- Gives a small indoor robot car its grip on smooth floors, also while it skids round on the spot.
- Datum: wheel axis, and the middle of the rim's width.
- Rim: 25 wide overall. Two flanges, 52 across and 1.5 thick, stand 22 apart on a seat 48.4 across.
- Four ribs cross the seat at 0, 90, 180 and 270 degrees, each 1.2 wide and 1.2 high.
- Outside diameter 66, since the axle sits 33 above the floor.
- Loads: 2.5 N on the floor, 0.08 N m of drive at most.
- Pupils fit and change it by hand, without glue.
- 20,000 a year.

Natural rubber grips well and stretches enough to go on by hand. The bore is 48.2 mm, 0.2 under the seat, and has to pass flanges of 52, a stretch of 8 %.

The section is a hollow casing, open towards the rim, with walls of 1.3 mm. It uses little rubber and strips off a ring core after pressing. Two beads, 2 mm thick, stand against the inside of the flanges, and the sidewalls cover the flange edges.

A smooth bore could creep round the rim, so four notches take the rim's ribs with 0.1 mm on each side. At stall each rib pushes with 80 / (4 x 24.8) = 0.8 N.

The tread has four rows of 20 blocks, 0.8 mm high. The shoulder blocks run straight across and the two middle rows are skewed. The casing is 25 mm wide like the rim, and the shoulder blocks stop 0.5 mm inside that.

The model, in CadQuery:

```python
"""Tyre. z = 0 is the middle of the tread."""

import cadquery as cq

SIDES = (-1, 1)
WHEEL_D = 66
RIM_W = 25
RIM_D = 52
RIM_SEAT_D = 48.4
FLANGE_T = 1.5
TREAD_H, TREAD_BLOCKS, TYRE_WALL, BEAD_T, TYRE_STRETCH = 0.8, 20, 1.3, 2, 0.1
TYRE_KEYS, TYRE_KEY, TYRE_KEY_PLAY = 4, 1.2, 0.2  # ribs across the rim's seat that drive the tyre's beads
SIDEWALL_R, CROWN_W = 29.3, 12.6
SHOULDER_BLOCK, CROWN_BLOCK = (7.4, 12), (0.8, 6)  # rows, from and to, across the tread
BLOCK_ARC, BLOCK_L, BLOCK_SKEW = 12, 6.4, 3.6


def tyre_section(grow):
    """The casing's outline, grown outward, from the rim's flanges up; y = 0 is the middle of the tread."""
    half, low, top = RIM_W / 2 + min(grow, 0) + 0.15 * (grow > 0), RIM_D / 2 + 0.05 - min(grow, 0), WHEEL_D / 2 - TREAD_H + grow
    return (
        cq.Workplane("XZ")
        .moveTo(top, 0)
        .lineTo(top, CROWN_W / 2)
        .tangentArcPoint((SIDEWALL_R + grow / 3, half), relative=False)
        .lineTo(low, half)
        .lineTo(low, 0)
        .mirrorX()
    )


bead, seat, step = RIM_W / 2 - FLANGE_T, RIM_SEAT_D / 2 - TYRE_STRETCH, 360 / TREAD_BLOCKS
tread_outside = tyre_section(TREAD_H).revolve(360, (0, 0), (0, 1))
tread_inside = tyre_section(-TREAD_H).revolve(360, (0, 0), (0, 1))
blocks = []
for s in SIDES:
    shoulder_block = (
        cq.Workplane("XZ")
        .center(0, 0)
        .moveTo(SIDEWALL_R - 1 + WHEEL_D / 4, s * sum(SHOULDER_BLOCK) / 2)
        .rect(WHEEL_D / 2, SHOULDER_BLOCK[1] - SHOULDER_BLOCK[0])
        .revolve(BLOCK_ARC, (0, 0), (0, 1))
        .rotate((0, 0, 0), (0, 0, 1), (step - BLOCK_ARC) / 2)
        .intersect(tread_outside)
        .cut(tread_inside)
    )
    corners = ((1, -1, CROWN_BLOCK[0]), (1, 1, CROWN_BLOCK[0]), (-1, 1, CROWN_BLOCK[1]), (-1, -1, CROWN_BLOCK[1]))
    crown_block = (
        cq.Workplane("YZ")
        .workplane(offset=WHEEL_D / 2 - 2 * TREAD_H)
        .polyline([((skew * BLOCK_SKEW + end * BLOCK_L) / 2, s * z) for skew, end, z in corners])
        .close()
        .extrude(3 * TREAD_H)
        .intersect(cq.Workplane("XY").cylinder(RIM_W, WHEEL_D / 2).rotate((0, 0, 0), (0, 0, 1), 180))
        .rotate((0, 0, 0), (0, 0, 1), step * (3 + s) / 4)
    )
    blocks += [shoulder_block.val(), crown_block.val()]

tyre = (
    tyre_section(0)
    .revolve(360, (0, 0), (0, 1))
    .union(cq.Workplane("XY").circle(seat + BEAD_T + 1 + TYRE_STRETCH).circle(seat).extrude(bead, both=True))
    .cut(tyre_section(-TYRE_WALL).revolve(360, (0, 0), (0, 1)))
    .cut(cq.Workplane("XY").cylinder(2 * (bead - BEAD_T), SIDEWALL_R - 1))
)
for block in blocks:
    tyre = tyre.union(cq.Workplane("XY").polarArray(0, 0, 360, TREAD_BLOCKS).eachpoint(lambda loc: block.moved(loc)))

# notches for the rim's keys
notch = cq.Workplane("XY").box(2 * TYRE_KEY, TYRE_KEY + TYRE_KEY_PLAY, RIM_W).translate((-TYRE_KEY, 0, 0)).val()
tyre = tyre.cut(
    cq.Workplane("XY")
    .polarArray(RIM_SEAT_D / 2 + TYRE_KEY + TYRE_KEY_PLAY, 0, 360, TYRE_KEYS)
    .eachpoint(lambda loc: notch.moved(loc))
)

result = tyre
```
